- Gives a robot finger grip on a smooth 35 mm tool handle.
- It is glued on in two places per finger, three fingers a hand:
  - the first segment, a flat face 13 wide;
  - the tip, whose flat narrows to about 11 wide and then rounds off with a radius of 3.
- Both faces leave about 24 mm of length.
- The finger presses it with up to 100 N.
- Dew, dust, plant sap and some grease from tools.
- It wears and is replaced, so one shape should serve both places.
- 18 a year, plus spares.

One flat pad for both faces keeps a single spare. I cut it by laser from 2 mm NBR sheet, which needs no mould and stands grease.

It is 20 x 13 mm, the full flat width of the first segment. On the narrower tip its long edges reach about 1 mm onto the rounding. The gap there is about 0.2 mm, which the glue fills and the rubber follows.

A flat object would press the whole 252 mm² with 0.4 MPa at 100 N. A round 35 mm handle across the finger touches only a strip, 13 mm long. It sinks in by roughly 0.25 mm, which makes the strip about 6 mm wide, so the pressure there is about 100 / (13 x 6) = 1.3 MPa. NBR stands that too. The corners are rounded to 3 mm, because a square corner is where a glued pad starts to peel.

The model, in build123d:

```python
"""Finger pad."""

from build123d import *

PAD_T = 2


def outline(points, plane=Plane.XY):
    """A face in that plane; a corner with a third number is rounded by so much."""
    with BuildSketch() as sketch:
        with BuildLine():
            Polyline(*[p[:2] for p in points], close=True)
        make_face()
        for p in points:
            if len(p) == 3:
                fillet(sketch.vertices().sort_by_distance((*p[:2], 0))[0], p[2])
    return sketch.face().moved(Location(plane))


def prism(points, plane, start, end, mode=Mode.ADD):
    extrude(outline(points, plane.offset(start)), end - start, dir=plane.z_dir, mode=mode)


def oblong(length, width, r=0):
    return [(i * length / 2, j * width / 2, r)[: 3 if r else 2] for i, j in ((-1, -1), (1, -1), (1, 1), (-1, 1))]


PAD = (20, 13)

with BuildPart() as part:
    prism(oblong(*PAD, 3), Plane.XY, 0, PAD_T)

result = part.part
```
